An ice lift stands inside a square sheet column and is pulled out upward for cleaning. The column needs a lid that comes off with one tool.

The datum is the counter on the column's axis. Outer faces are at x = -65 and 65, y = -70 and 70, all of 1.5 mm sheet. The walls end at z = 515, the one at +x at 512. The wall at -x has a slot 70 wide, open at the top, through which the ice tube leaves. The highest thing in that slot is a hose clip, which reaches z = 462 and x = -76. The lid should shut the slot above it. The lift's motor, 64 across, ends at z = 510.

An M5 screw comes through the +x wall at y = 0, z = 487, and needs a thread in the lid. Expect splashes and condensation. 100 a year.

A U of 2 mm DC01 with two unequal lips does both jobs. It is laser-cut, bent twice to 4 mm outside radius, tumbled and coated.

The top lies at z = 515 to 517, 5 mm over the motor. The lip at +x goes down inside the wall, 45 mm deep. It has a 5.5 mm hole at z = 487, with the welded nut behind it, so one screw from outside holds the cap.

The other lip hangs outside the slotted wall with a 2 mm gap and ends at z = 468. That shuts the slot down to 6 mm above the clip. At 134 mm wide it overlaps the 70 mm slot well on both sides. The same width leaves 1.5 mm to each side wall, enough for the inner lip to drop in after coating.

CAD program (OpenSCAD, mm):

```openscad
// Column cap. One lip takes the screw, the other shuts the slot over the ice tube.

$fn = 96;

SKIN_T = 2;
THIN_T = 1.5;
COLUMN_X = 65;
COLUMN_Y = 70;
COLUMN_H = 517;
LIFT_TOP = 468;
CLEAR_5 = 5.5;  // clearance hole for an M5 screw
COLUMN_SCREW = [0, COLUMN_H - 30];

x = COLUMN_X - THIN_T;            // outside of the screw lip
slot_x = -COLUMN_X - SKIN_T - 2;  // outside of the slot lip
r = 2 * SKIN_T;                   // outer bend radius
eps = 0.1;

// The area under the cap, drawn in from its outside by inset.
module outline(inset, bottom) {
    hull() {
        for (u = [slot_x + r, x - r])
            translate([u, COLUMN_H - r])
                circle(r - inset);
        translate([slot_x + inset, bottom])
            square([x - slot_x - 2 * inset, 1]);
    }
}

// The section of the bent sheet.
module strip() {
    difference() {
        outline(0, LIFT_TOP);
        outline(SKIN_T, LIFT_TOP - eps);
        // The screw lip is the shorter one.
        translate([x - SKIN_T - eps, LIFT_TOP - eps])
            square([SKIN_T + 2 * eps, COLUMN_H - 45 - LIFT_TOP + eps]);
    }
}

difference() {
    rotate([90, 0, 0])
        linear_extrude(height = 2 * (COLUMN_Y - 3), center = true)
            strip();
    translate([0, COLUMN_SCREW[0], COLUMN_SCREW[1]])
        rotate([0, 90, 0])
            cylinder(d = CLEAR_5, h = COLUMN_X);
}
```
